In a drone's outrunner motor this part joins three things that turn together at up to 4,000 rpm. Heights are from the magnet ring's top edge. The steel ring is 102 mm outside and 99 mm in bore, and its magnets begin at -3 mm. The propeller hub sits at +9 mm, with four 4.5 mm holes at (±10, ±15). The shaft has a 13.01 mm seat and, just under the hub, a head 20 mm across and 2 mm thick. A 7.96 mm pilot on that head centres the hub. A 1 mm shim, 15.8 mm across, lies between the upper bearing, whose top is at 0, and the cap. Fixed windings reach up to -0.2 mm, out to 44 mm radius, and need cooling air. The hub pulls up with 185 N, the ring drives with 7.6 N·m, and magnets, shaft and hub must run true. 1,200 are made a year.

Ring and shaft must share one axis, so the cap is turned from 6061 bar, with its spigot and shaft bore cut in one chucking.

The spigot is 98.94 mm across and 2 mm deep, which leaves 0.03 mm all round for the bond in the ring. The shaft's bore is 12.99 mm, a press fit of 0.02 mm. A recess takes the shaft's head, so the rotor's pull bears on that head and doesn't rely on the press fit.

The web's underside is at +1 mm, against the shim and 1.2 mm clear of the windings. The web is 4 mm thick and slopes down near its rim. A boss, 46 mm across, rises to the hub and gives its four M4 screws 8 mm of thread.

Ten curved vents at 46 mm radius let the air out. The spokes between them are about 6.4 mm wide and carry the torque: 7.6 / 0.046 / 10 = 17 N each.

The part in build123d (millimetres):

```python
"""Rotor cap. The magnet ring's top edge is at z = 51."""

from build123d import *

BOTH = (1, -1)
M4 = 4
BELL_D = 102
YOKE_BORE = 99
BELL_Z = 51
BELL_UNDER = 52
BELL_TOP = 56
BOSS_D = 46
HUB_Z = 60
VENTS, VENT_R, VENT_W, VENT_ARC = 10, 46, 3.2, 24
CAP_BORE = 12.99
SHAFT_HEAD = (20, 2)
HUB_SCREWS = [(s * 10, t * 15) for s in BOTH for t in BOTH]


def turned(profile, axis=Axis.Z):
    """A solid of revolution about z or x, from corners (radius, distance along the axis)."""
    points = [(r, 0, h) if axis == Axis.Z else (h, 0, r) for r, h in profile]
    return Solid.revolve(Face(Wire.make_polygon(points)), 360, axis)


def rod(d, at, way, length):
    return Solid.make_cylinder(d / 2, length, Plane(Vector(at), z_dir=Vector(way)))


def bores(holes):
    """The room that holes take. A hole is (mouth, direction, diameter, depth) and, if it is tapped, the depth of its thread."""
    out = []
    for at, way, d, depth, *thread in holes:
        if thread and thread[0] < depth:
            out += [rod(d - PITCH[d], at, way, depth), rod(d, at, way, thread[0])]
        else:
            out.append(rod(d, at, way, depth))
    return out


PITCH = {3: 0.5, 4: 0.7, 5: 0.8, 16: 1.5}
DOWN = (0, 0, -1)
BELL_OUTSIDE = [(BOSS_D / 2, HUB_Z), (BOSS_D / 2, BELL_TOP), (VENT_R - 1, BELL_TOP), (BELL_D / 2, BELL_TOP - 3), (BELL_D / 2, BELL_Z)]
BELL_SPIGOT = [(YOKE_BORE / 2 - 0.33, BELL_Z - 2), (YOKE_BORE / 2 - 0.03, BELL_Z - 1.7), (YOKE_BORE / 2 - 0.03, BELL_Z)]
BELL_RECESS = [(YOKE_BORE / 2 - 1.5, BELL_Z - 2), (YOKE_BORE / 2 - 1.5, BELL_UNDER), (CAP_BORE / 2, BELL_UNDER)]
BELL_SEAT = [(SHAFT_HEAD[0] / 2 + 0.2, HUB_Z), (SHAFT_HEAD[0] / 2 + 0.2, HUB_Z - SHAFT_HEAD[1]), (CAP_BORE / 2 + 0.3, HUB_Z - SHAFT_HEAD[1]), (CAP_BORE / 2, HUB_Z - SHAFT_HEAD[1] - 0.3)]
BELL_HOLES = [((*p, HUB_Z), DOWN, M4, HUB_Z - BELL_UNDER, HUB_Z - BELL_UNDER) for p in HUB_SCREWS]

with BuildPart() as cap:
    add(turned(BELL_OUTSIDE + BELL_SPIGOT[::-1] + BELL_RECESS + BELL_SEAT[::-1]))
    with BuildSketch(Plane.XY.offset(BELL_UNDER)), PolarLocations(0, VENTS):
        SlotArc(Edge.make_circle(VENT_R, start_angle=0, end_angle=VENT_ARC), VENT_W)
    extrude(amount=HUB_Z - BELL_UNDER, mode=Mode.SUBTRACT)
    add(bores(BELL_HOLES), mode=Mode.SUBTRACT)

result = cap.part
```
